At the front of a sprint starting block, a plate under the rail holds the block to the ground. It is trodden into synthetic track, or pinned to cinders or grass.

Measured from the rail's front end, on its centreline:
- The rail is 55 mm wide. Two M8 x 14 screws come down through it, 10 and 34 mm behind its end, and reach 6.8 mm below its underside.
- Pedals lie on the track on both sides, their nearest faces 28 mm from the centreline. Above the track, their toes reach up to 24 mm in front of the rail's end.
- Four bought spikes screw in from below: M5 thread 6 mm long, 8 mm hexagon collar.
- One loose pin, 8 mm thick with a head 17 mm across flats, is hammered in from above, clear of the rail.
- The plate shares a rearward thrust of 2.5 kN with a second plate at the rear.
- Wet ground; 2,000 a year.

Everything here screws into the plate or passes through it, so thread length sets the thickness. At 6 mm it takes the spike's whole thread, and the M8 screws grip it right through. S235 is enough: laser cut, drilled and tapped, polished and chromed.

The plate is as wide as the rail, 55 mm, so the pedals can lie flat on the track beside it. It is 134 mm long: 45 mm under the rail for the two screws and 89 mm in front for the anchors.

The pin hole is 60 mm in front of the rail, in the middle of the four spikes. Each spike is 29 mm from it, which leaves room for the pin's head. The hole is 8.5 mm, with a 12 mm countersunk mouth that guides the point in and still leaves the head a seat. Corners are rounded to 8 mm.

The part in CadQuery (millimetres):

```python
"""Front plate."""

import cadquery as cq

PLATE = 6
RAIL_W = 55
FRONT_SCREWS = (10, 34)
SCREW_D = 8
FRONT_X = -89
FRONT_L = 134
PLATE_CORNER = 8
PIN_HOLE, PIN_MOUTH = 8.5, 12  # under its countersunk mouth the hole fits the anchor pin
FRONT_PINS = [(-60, 0)]
FRONT_SPIKES = [(x, y) for x in (-81, -39) for y in (-20, 20)]
SPIKE_D = 5
SPIKE_SINK = 6
x = FRONT_X + FRONT_L / 2
length = FRONT_L
width = RAIL_W
pins = FRONT_PINS
spikes = FRONT_SPIKES
screws = FRONT_SCREWS

top = cq.Workplane("XY", origin=(0, 0, PLATE))
bottom = cq.Workplane(cq.Plane(origin=(0, 0, 0), xDir=(1, 0, 0), normal=(0, 0, -1)))

plate = (
    cq.Workplane("XY")
    .center(x, 0)
    .rect(length, width)
    .extrude(PLATE)
    .edges("|Z")
    .fillet(PLATE_CORNER)
)
plate = plate.copyWorkplane(top).pushPoints(pins).cskHole(PIN_HOLE, PIN_MOUTH, 90)
plate = plate.copyWorkplane(bottom).pushPoints(spikes).cskHole(SPIKE_D, SPIKE_SINK, 90)  # M5
plate = plate.copyWorkplane(top).pushPoints([(at, 0) for at in screws]).hole(SCREW_D)  # M8

result = plate
```
